This is the fixed half of a joint by which a drone's arm plugs in and locks by hand; 1,800 a year.

Datum: its outer face, with depths inward.
- The arm's spigot is 35 mm across and enters 45 mm. Its 43 mm flange seats on your face, and a 34 x 1.5 O-ring sits at the spigot's root.
- A hand collar with an M45 x 1.5 internal thread reaches 13 mm inward over you.
- The spar is a tube of 38 mm bore whose end is at 14 mm.
- A 4 mm key pin stands in the spar's wall and yours at 36 mm depth, and guides the spigot.
- Behind the spigot sits a round contact block, 34.6 mm across and 11.5 long, with two M3 screws 26 mm apart, square to the key. Its leads leave inward.

The rotor lifts with 90 N, 458 mm outside the face. Rain must stay out, and the arm is changed daily.

All the interfaces are round and share one axis, so the insert is turned. Little room is left between the 35 mm bore and the spar's 38 mm: the tail is 37.7 mm outside, which leaves a 1.35 mm wall and a 0.15 mm glue line. I use 7075-T6 for that wall and for a thread worked every day.

At the shoulder, 90 N x 472 mm = 42 N·m over 1,353 mm³ gives 31 MPa.

The thread is 14 mm long, chamfered 1 mm at both ends so that the collar starts easily. A seat 37.4 mm wide and 2 mm deep squeezes the O-ring round the spigot, while the flange bears on metal outside it.

At 57 mm depth a 3 mm floor is tapped for the contact screws and has a 20 mm port for the leads. The key pin's hole is 3.98 mm, a press fit.

The model, in OpenSCAD:

```openscad
// Socket insert.

$fn = 96;

DOWEL_D = 4;
DOWEL_L = 6;
DOWEL_SEAT = DOWEL_D - 0.02;  // a press fit on an m6 dowel
BOND = 0.15;  // glue line
SPAR_D = 40;
SPAR_WALL = 1;
SPIGOT_D = 35;
SPIGOT_L = 45;
THREAD_D = 45;
THREAD_L = 14;
THREAD_CHAMFER = 1;
ORING_SEAT_D = 37.4;
ORING_SEAT_L = 2;
CONTACT_L = 12;
CONTACT_SCREWS = [[0, -13], [0, 13]];
INSERT_FLOOR_T = 3;
INSERT_PORT_D = 20;
INSERT_L = SPIGOT_L + CONTACT_L + INSERT_FLOOR_T;
KEY_AT = -36;
eps = 0.01;

// A solid about z from [diameter, z] corners.
module turned(outline) {
    rotate_extrude()
        polygon([for (p = outline) [p[0] / 2, p[1]]]);
}

INSERT_TAIL_D = SPAR_D - 2 * (SPAR_WALL + BOND);
INSERT_TAIL = [
    [INSERT_TAIL_D - 1, -INSERT_L],
    [INSERT_TAIL_D, 1 - INSERT_L],
    [INSERT_TAIL_D, -THREAD_L]
];
INSERT_THREAD = [
    [THREAD_D - 2 * THREAD_CHAMFER, -THREAD_L],
    [THREAD_D, THREAD_CHAMFER - THREAD_L],
    [THREAD_D, -THREAD_CHAMFER],
    [THREAD_D - 2 * THREAD_CHAMFER, 0]
];
INSERT_BORE = [
    [ORING_SEAT_D + 0.6, 0],
    [ORING_SEAT_D, -0.3],
    [ORING_SEAT_D, -ORING_SEAT_L],
    [SPIGOT_D, -ORING_SEAT_L],
    [SPIGOT_D, INSERT_FLOOR_T - INSERT_L],
    [INSERT_PORT_D, INSERT_FLOOR_T - INSERT_L]
];

difference() {
    turned(concat(INSERT_TAIL, INSERT_THREAD, INSERT_BORE, [[INSERT_PORT_D, -INSERT_L]]));  // M45 x 1.5
    translate([INSERT_TAIL_D / 2 + eps, 0, KEY_AT])
        rotate([0, -90, 0])
            cylinder(d = DOWEL_SEAT, h = DOWEL_L + eps);
    for (p = CONTACT_SCREWS)
        translate([p[0], p[1], -INSERT_L - eps])
            cylinder(r = 1.5, h = INSERT_FLOOR_T + 2 * eps);  // M3
}
```
